- Carries the upright mounting plate of a 3 kg gearmotor on a paddle boat, one for each of two drives; 80 a year.
- Datum: the wheel axis, x aft, z up.
- It joins two 25.4 mm square aluminium cross tubes whose facing sides are at x = -63.3 and 131.3. Their tops are at z = -19.6, their undersides at -45, on the float's deck.
- The plate stands against its outboard side and has two M6 threads at x = ±22, z = -32.3. The screws come from the inboard side.
- A cable plug sits on top at x = 114, held by one 3.5 mm tapping screw.
- Peak drive reaction: 15 N m about the wheel axis. Trailer jolts: 3 g.
- Splashed constantly.

The gap between the cross tubes sets the length: 194.6 mm, sawn square and welded at both ends. I use the same 25.4 × 3.2 mm 6061-T6 square tube as its neighbours, so it lies flush with them and gives the plate a flat upright face.

Even if the whole 15 N m reaction bent the weakest section, at the drain hole, the stress would be 15,000 / 1,676 = 9 MPa. Strength doesn't decide the wall; welding and the common stock do.

Two 6.6 mm holes run right through both side walls at x = ±22. They lie at mid-height, where vertical bending stresses the tube least, and let M6 screws from inboard pull the plate against the far wall. A 2.8 mm pilot in the top wall takes the plug's tapping screw directly, with no nut inside.

A 4 mm hole through the bottom wall at x = 0 drains the rail. Splash seeps in past the screws, and with both ends welded shut it would otherwise stand up to 9.5 - 3.3 = 6.2 mm deep below the side holes. The float's deck is sunk by 0.8 mm under the hole, which leaves the water a way out.

The part in build123d (millimetres):

```python
"""Motor rail. x = 0 is at the wheel axis; y = z = 0 is the tube's own axis, 32.3 below the wheel axis.

The sizes and notes of the frame's other tubes are listed too; only "motor_rail" is made here.
"""

import math
from build123d import *

PORT, STARBOARD = SIDES = (-1, 1)
ON_BASE = (Align.CENTER, Align.CENTER, Align.MIN)
DECK_Z = 245
FLOAT_Y = 349
FLOAT_SCREW_Y = 104
TUBE = 25.4
HALF = TUBE / 2
FRAME_WALL = 3.2
FRAME_TOP = DECK_Z + TUBE
M6_CLEAR = 6.6
M5_CLEAR = 5.5
VENT_D = 4
NUT_HOLE, NUT_SINK = 9, 11  # open countersunk M6 rivet nuts
FLOAT_BOLT_CLEAR, DRIVER_HOLE = 9, 9  # the floats grow and shrink under the frame
RAIL_Y, RAIL_FROM, RAIL_TO = 196, -500, 758
OUTER_RAIL_Y = 482
BEARER_XS = (-420, 144)
DECK_TUBE_XS = (-485, -76)
CROSS_TUBE_HOLES, RAIL_HOLES, OUTER_RAIL_HOLES = (-131, -31, 31, 131), (-265, -215, -190, 460, 485), (55, 95)  # spare fixing holes
STERN_TIE_X, STERN_TIE_HOLE = 588, 102
INNER_SPAN, OUTER_SPAN = 2 * RAIL_Y - TUBE, 2 * RAIL_Y + TUBE
BEARER_L, BEARER_Y = OUTER_RAIL_Y - RAIL_Y - TUBE, (OUTER_RAIL_Y + RAIL_Y) / 2
MAST_TOP = 713
TANK_X, TANK_Z = -533, 187
TANK_L = 530
INSERT_Z = 123
INSERT_BOSS_H = 2
CRADLE_TOP, CRADLE_Y = TANK_Z, RAIL_Y - TUBE
TANK_POST_X, TANK_POST_TOP = TANK_X - TANK_L / 2 - INSERT_BOSS_H - HALF, TANK_Z + INSERT_Z + 20
HANGER_XS = (-300, -487)
MOTOR_PLATE_BOLT_X = 22
BEARING_PLATE_BOLT_X = 25
BEARING_BOLT_CLEAR = 10  # the bearing plate can shift 2 each way, and is tightened where the shaft puts it
POST_FROM, FOOT_BOLT_XS, POST_HOLE_Z, POST_BOLT_Z, CORNER_BOLT_X = 683, (725, 748), 332, 415, 703
POST_X = POST_FROM + HALF
FOOT_Z = FRAME_TOP + TUBE + HALF
ARM_TOP, ARM_TO, ARM_MITRE = 478, 960, 35
ARM_FROM = POST_FROM + HALF * math.tan(math.radians(ARM_MITRE))
BOOM_X, BAR_L = 937, 960
HINGE_Y = 440
WING_L = 620
HEEL_R = 13.5
CHEEK_BOLT_Y = 12
SLEEVE_HOLE = 12.8
INNER_NOZZLE_Y = 358
WING_NOZZLE = 600
BAR_HOLE, WING_HOLES = 390, (90, 130, 295, 460)  # spare holes, for other nozzle spacings
PUMP_PLATE_BOLT_XS = (216, 326)
BATTERY_SCREW_Y = 114  # the screws bear on the box's floor through large washers
BOX_Z = 563
BOX_H = 245
BOX_BOLT_V = BOX_H / 2 + 12
MOTOR_PLUG_X = 114
PLUG_PILOT = 2.8
TUBES = {
    "rail": (RAIL_FROM, RAIL_TO, [(x, NUT_HOLE, "nut") for x in (*PUMP_PLATE_BOLT_XS, STERN_TIE_X)] + [(x * MOTOR_PLATE_BOLT_X, DRIVER_HOLE, "Y") for x in SIDES]
             + [(x, M6_CLEAR, "top") for x in RAIL_HOLES]),
    "outer_rail": (DECK_TUBE_XS[0] - HALF, BEARER_XS[1] + HALF, [(x * BEARING_PLATE_BOLT_X, BEARING_BOLT_CLEAR, "Y") for x in SIDES] + [(x, M6_CLEAR, "top") for x in OUTER_RAIL_HOLES]),
    "motor_rail": (DECK_TUBE_XS[1] + HALF, BEARER_XS[1] - HALF, [(x * MOTOR_PLATE_BOLT_X, M6_CLEAR, "Y") for x in SIDES] + [(MOTOR_PLUG_X, PLUG_PILOT, "top"), (0, VENT_D, "vent")]),
    "float_bearer": (-BEARER_L / 2, BEARER_L / 2, [(FLOAT_Y - BEARER_Y + y * FLOAT_SCREW_Y, FLOAT_BOLT_CLEAR, "Z") for y in SIDES]),
    "deck_tube": (-BEARER_L / 2, BEARER_L / 2, [(0, VENT_D, "vent")]),
    "cross_tube": (-INNER_SPAN / 2, INNER_SPAN / 2, [(y, M6_CLEAR, "Z") for y in CROSS_TUBE_HOLES]),
    "battery_tube": (-INNER_SPAN / 2, INNER_SPAN / 2, [(0, VENT_D, "vent")] + [(y * BATTERY_SCREW_Y, NUT_HOLE, "nut") for y in SIDES]),
    "cradle_rail": (TANK_POST_X - HALF, HANGER_XS[0] + HALF, []),
    "cradle_tube": (HALF - CRADLE_Y, CRADLE_Y - HALF, [(0, VENT_D, "vent")]),
    "tank_post": (CRADLE_TOP, TANK_POST_TOP, [(CRADLE_TOP + 10, VENT_D, "vent"), (TANK_Z + INSERT_Z, 11, "Z")]),
    "hanger": (CRADLE_TOP, FRAME_TOP, [(CRADLE_TOP + 10, VENT_D, "vent")]),
    "mast": (FRAME_TOP, MAST_TOP, [(FRAME_TOP + 10, VENT_D, "vent")] + [(BOX_Z + v * BOX_BOLT_V, M6_CLEAR, "Z") for v in SIDES]),
    "stern_tie": (-OUTER_SPAN / 2, OUTER_SPAN / 2, [(y * at, M6_CLEAR, "Z") for y in SIDES for at in (STERN_TIE_HOLE, RAIL_Y)]),
    "riser": (POST_FROM, RAIL_TO, [(x, NUT_HOLE, "nut") for x in FOOT_BOLT_XS]),
    "boom_foot": (POST_FROM, RAIL_TO, [(POST_X, VENT_D, "top")] + [(x, M6_CLEAR, "Z") for x in FOOT_BOLT_XS]),
    "boom_post": (FOOT_Z + HALF, ARM_TOP - TUBE, [(z, M6_CLEAR, "Y") for z in (POST_HOLE_Z, POST_BOLT_Z)]),
    "boom_arm": (ARM_FROM, ARM_TO, [(BOOM_X, M6_CLEAR, "Z"), (CORNER_BOLT_X, M6_CLEAR, "Y")]),
    "centre_bar": (-BAR_L / 2, BAR_L / 2, [(y * at, d, way) for y in SIDES for at, d, way in (
        (RAIL_Y, M6_CLEAR, "Z"), (INNER_NOZZLE_Y, M5_CLEAR, "Z"), (BAR_HOLE, M5_CLEAR, "top"), (HINGE_Y - CHEEK_BOLT_Y, SLEEVE_HOLE, "Y"), (HINGE_Y + CHEEK_BOLT_Y, SLEEVE_HOLE, "Y"))]),
    "boom_wing": (-HEEL_R - 1, WING_L, [(0, SLEEVE_HOLE, "Y")] + [(x, M5_CLEAR, "Z") for x in (*WING_HOLES, WING_NOZZLE)]),
}


def seat(origin, z_dir, x_dir=None):
    """A place whose z axis points along z_dir."""
    return Location(Plane(origin=origin, x_dir=x_dir, z_dir=z_dir))


def barrel(d, start, end, mode=Mode.ADD):
    """Adds or cuts a cylinder between two points."""
    start, end = Vector(start), Vector(end)
    with Locations(seat(start, end - start)):
        Cylinder(d / 2, (end - start).length, align=ON_BASE, mode=mode)


name = "motor_rail"
mitre = 0

start, end, holes = TUBES[name]
lean = HALF * math.tan(math.radians(mitre))
with BuildPart() as piece:
    with BuildSketch(Plane.XZ):
        Polygon((start - lean, -HALF), (end, -HALF), (end, HALF), (start + lean, HALF), align=None)
    extrude(amount=HALF, both=True)
    with BuildSketch(Plane.YZ.offset(end)):
        Rectangle(TUBE - 2 * FRAME_WALL, TUBE - 2 * FRAME_WALL)
    extrude(amount=start - end - TUBE, mode=Mode.SUBTRACT)
    for x, d, way in holes:
        if way == "nut":
            with Locations((x, 0, HALF)):
                CounterSinkHole(d / 2, NUT_SINK / 2, depth=HALF, counter_sink_angle=90)
        else:
            mouths = {"Y": ((x, -TUBE, 0), (x, TUBE, 0)), "Z": ((x, 0, -TUBE), (x, 0, TUBE)), "vent": ((x, 0, -TUBE), (x, 0, 0)), "top": ((x, 0, TUBE), (x, 0, 0))}
            barrel(d, *mouths[way], Mode.SUBTRACT)

result = piece.part
```
